The fork carriage hangs on two boom pins. Each pin is held by an inner and an outer upright; this is the outer one.

Datum is the pin's axis, distances forward and up. A pivot collar with a 70 mm spigot sits there. The carriage's two cross bars have their flat rear faces 155 mm forward. The flat of the lower bar runs from 104 to 39 mm below the pin, that of the upper from 188 to 253 mm above it. A 76.1 mm tube, centred 75 mm forward and 365 mm up, ends against your part's inner face. The boss for the pin's lock, 22 mm in diameter, sits on the outer face 78 mm from the pin, toward the tube.

Fork hooks slide past sideways. They reach back to 133 mm forward of the pin, the upper ones between 266 and 355 mm above it, the lower ones between 117 and 160 mm below it.

Load: 32 kN along the machine and 5 kN down. 20 a year.

Pin, two bars and a tube all have to be tied together in one upright plane, so this is a single 20 mm S355 plate, laser-cut, welded and painted.

Round the pin it forms a lobe of 70 mm radius with a 70.4 mm hole for the collar. Beside the hole 32,000/((140 - 70.4) × 20) gives 23 MPa.

The front edge is straight and lies on both bars, from 104 mm below the pin to 253 mm above. It stops there because the upper bar's back is bevelled beyond that. Above, the edge steps back by 30 mm to 125 mm forward of the pin, which leaves 8 mm for the passing fork hooks.

At the top the plate has no hole. It closes the tube's end, and its outline stands at least 12 mm outside the tube in front and about 20 mm behind, enough for a weld. The lock's boss finds its place on the solid web between pin and tube.

The part in build123d (millimetres):

```python
"""Hook plate. The pin's axis is at x = -1300, y = 830; x points backward, y up."""

import math
from build123d import *

WELD_GAP = 0.4  # a cut hole over what is welded into it
TOOL_PIVOT = (-1300, 830)
PLATE, THICK_PLATE = 20, 25
BIG, SMALL = 50, 40  # the two sizes of pin
COLLAR = {BIG: (100, 15, 70), SMALL: (80, 13, 56)}  # flange, its height, spigot
FORK_T = 40
FORK_Z = 665
CARRIAGE_H = 407
CARRIAGE_DROP = 76
CARRIAGE_Y = -1480
CARRIAGE_Z = (FORK_Z - FORK_T + CARRIAGE_DROP, FORK_Z - FORK_T + CARRIAGE_DROP + CARRIAGE_H)
CARRIAGE_BACK = CARRIAGE_Y + THICK_PLATE
TOP_TUBE = (-1375, 1195)
HOOK_ROOM = [(CARRIAGE_BACK + 30, CARRIAGE_Z[1] - 25, 0), (CARRIAGE_BACK, CARRIAGE_Z[1] - 25, 0)]  # the forks' hooks slide past here


def on(angle, radius):
    return radius * math.cos(math.radians(angle)), radius * math.sin(math.radians(angle))


def upward(wire):
    face = Face(wire)
    return face if face.normal_at().Z > 0 else -face


def tangent(a, b):
    """Where a line leaves circle a and meets circle b, going counter-clockwise, and its outward direction."""
    out = math.degrees(math.atan2(b[1] - a[1], b[0] - a[0]) - math.acos((a[2] - b[2]) / math.dist(a[:2], b[:2])))
    return Vector(*a[:2]) + Vector(*on(out, a[2])), Vector(*b[:2]) + Vector(*on(out, b[2])), out


def wrapped(circles, grow=0):
    """A flat outline drawn counter-clockwise round circles (x, y, radius); a negative radius is a hollow."""
    circles, edges = [(x, y, r + grow) for x, y, r in circles], []
    lines = [tangent(a, b) for a, b in zip(circles, circles[1:] + circles[:1])]
    for k, (x, y, r) in enumerate(circles):
        (_, first, come), (last, ahead, go) = lines[k - 1], lines[k]
        if (last - first).length > 1e-6:
            turn = (go - come) % 360 if r > 0 else -((come - go) % 360)
            edges.append(Edge.make_three_point_arc(first, Vector(x, y) + Vector(*on(come + turn / 2, r)), last))
        edges.append(Edge.make_line(last, ahead))
    return upward(Wire(edges))


BIG_SEAT = COLLAR[BIG][2] + WELD_GAP


def plate(outline, thickness, *holes):
    """A cut plate lying on z = 0; each row of holes is a diameter and its places."""
    with BuildPart() as part:
        with BuildSketch():
            add(outline)
            for d, spots in holes:
                with Locations(*spots):
                    Circle(d / 2, mode=Mode.SUBTRACT)
        extrude(amount=thickness)
    return part.part


RIB_FOOT = [(CARRIAGE_BACK, CARRIAGE_Z[0] + 25, 0), (*TOOL_PIVOT, 70)]

y, z = TOP_TUBE

result = plate(wrapped([*RIB_FOOT, (y + 10, z, 48), (y - 25, z + 50, 25), *HOOK_ROOM]), PLATE, (BIG_SEAT, [TOOL_PIVOT]))
```
